This plate is the front floor of a quadcopter's electronics bay and clamps two arm roots from above. From the aircraft's centre (y aft), M3 screws meet it at (±15.25, −15.25) for the boards, at (±12, −42.3) and (±17.5, −83) for 5 mm posts, and at (±13.1, −25.5) and (±22.9, −32.4) for the arms. The arm screws come from below and need a captive thread. Each arm lifts with 25 N, 110 mm beyond its outer screw. Two upright camera cheeks, 2 mm thick, stand at x = ±10.55 and enter from above with tabs 6 mm long at y = −84 and 4.5 mm at y = −59.3. Soft heat pads press on it from x = ±10.3 to ±19.3 near the centre, and air must rise between them. Another floor plate begins at y = 0.1. Yearly need: 5,000.

The arm's lift becomes 25 × 122/12 = 254 N at its outer screw, so the plate reaches out in a lobe over each root, with 2.7 mm of metal beyond the hole. I choose 6061-T6, 2 mm thick. It is soft enough for clinch nuts to make it flow into their undercut, which gives the captive thread in a 4.2 mm hole, and it spreads the heat from the pads.

Routing leaves round inner corners, which square tabs would foul. Each slot therefore has a 1.2 mm relief at every corner, 0.2 mm of play and a 45° lead-in on top. A notch 20 mm wide lets air up between the pads. Three windows, 13 mm wide, take out mass along the middle and leave 4 mm bridges between them. The rear edge stops 0.1 mm short of the centre, so the two floor plates never fight for room.

The part in CadQuery (millimetres):

```python
"""Front deck."""

import math
import cadquery as cq

DECK_T = 2
MOTOR_X, MOTOR_Y, ARM_ANGLE = 113, 95.5, 35
M3_CLEAR = 3.2
PRESS_NUT_HOLE = 4.2
ARM_SCREWS = (-110, -122)  # along the arm from the motor
STACK_PITCH = 30.5  # 30.5 x 30.5 board pattern
STANDOFFS = [(17.5, -83), (12, -42.3), (12, 42.3), (12.5, 103.7)]
LOBE = [(19.5, 11, 20), (22.5, 20, 20), (30.5, 30, 2.5)]  # over each arm root
DECK_GAP, DECK_WAIST, CENTRE_WINDOW = 0.1, 19.5, (20, 26, 5)  # the notch is the front half of this window, and lets air up between the heat pads
DECK_FORK = [(CENTRE_WINDOW[0] / 2, CENTRE_WINDOW[1] / 2, CENTRE_WINDOW[2]), (CENTRE_WINDOW[0] / 2, DECK_GAP, 0), (DECK_WAIST, DECK_GAP, 0)]
FRONT_DECK_HALF = [*[(x, -y, r) for x, y, r in DECK_FORK + LOBE], (18.2, -47.5, 8), (18.2, -76, 4), (24, -81, 4), (23, -91, 12), (17.5, -99.5, 6), (10.5, -101.5, 2.5), (7, -95, 5)]
DECK_WINDOW_R = 3
FRONT_DECK_WINDOWS = [(-79, 13, 18), (-57, 13, 18), (-38, 13, 12)]
CHEEK_T, CAMERA_BAY = 2, 19.1  # 19 mm camera format
CHEEK_TABS = [(-84, 6), (-59.3, 4.5)]  # middle, length
TAB_PLAY = 0.2
DOGBONE_D = 1.2
LEAD_IN = 0.3


def outline(corners):
    """A closed wire of straights and arcs through corners (x, y, radius)."""
    points, bends = [cq.Vector(x, y) for x, y, _ in corners], []
    for k, (point, (_, _, radius)) in enumerate(zip(points, corners)):
        before, after = (points[k - 1] - point).normalized(), (points[(k + 1) % len(points)] - point).normalized()
        reach = radius / math.tan(before.getAngle(after) / 2)
        bends.append((point + before * reach, point + after * reach))
    last = bends[-1][1]
    path = cq.Workplane("XY").moveTo(last.x, last.y)
    for start, end in bends:
        if (start - last).Length > 1e-6:
            path = path.lineTo(start.x, start.y)
        if (end - start).Length > 1e-6:
            path = path.tangentArcPoint((end.x, end.y), relative=False)
        last = end
    return path.close()


def flipped(corners):
    return [(-x, y, r) for x, y, r in corners[::-1]]


def both_sides(half):
    return half + flipped([c for c in half if c[0]])


def left_right(points):
    return [(side * x, y) for x, y in points for side in (1, -1)]


def square(pitch, y=0):
    return left_right([(pitch / 2, y - pitch / 2), (pitch / 2, y + pitch / 2)])


def arm_screws(end):
    angle = math.radians(ARM_ANGLE)
    return left_right([(MOTOR_X + s * math.cos(angle), end * (MOTOR_Y + s * math.sin(angle))) for s in ARM_SCREWS])


def deck_screws(end):
    return [(x, y) for x, y in left_right(STANDOFFS) + square(STACK_PITCH) if y * end > 0]


TAB_SLOTS = [(side * (CAMERA_BAY + CHEEK_T) / 2, y, CHEEK_T + TAB_PLAY, length + TAB_PLAY) for y, length in CHEEK_TABS for side in (1, -1)]


def tab_slot(x, y, width, length):
    return (
        cq.Workplane("XY", origin=(x, y, 0))
        .rect(width, length)
        .extrude(DECK_T)
        .rarray(width, length, 2, 2)
        .circle(DOGBONE_D / 2)
        .extrude(DECK_T)
    )


def slot_mouth(x, y, width, length):
    """A lead-in for a tab, cut into the face from which it enters."""
    return (
        cq.Workplane("XY", origin=(x, y, DECK_T))
        .rect(width + 2 * LEAD_IN, length + 2 * LEAD_IN)
        .workplane(offset=-LEAD_IN)
        .rect(width, length)
        .loft()
    )


def deck_window(y, width, length):
    return cq.Workplane("XY", origin=(0, y, 0)).rect(width, length).extrude(DECK_T).edges("|Z").fillet(DECK_WINDOW_R)


deck = outline(both_sides(FRONT_DECK_HALF)).extrude(DECK_T)
for window in FRONT_DECK_WINDOWS:
    deck = deck.cut(deck_window(*window))
for slot in TAB_SLOTS:
    deck = deck.cut(tab_slot(*slot)).cut(slot_mouth(*slot))

result = (
    deck.faces(">Z")
    .workplane(origin=(0, 0, DECK_T))
    .pushPoints(deck_screws(-1))
    .hole(M3_CLEAR)
    .faces(">Z")
    .workplane(origin=(0, 0, DECK_T))
    .pushPoints(arm_screws(-1))
    .hole(PRESS_NUT_HOLE)
)
```
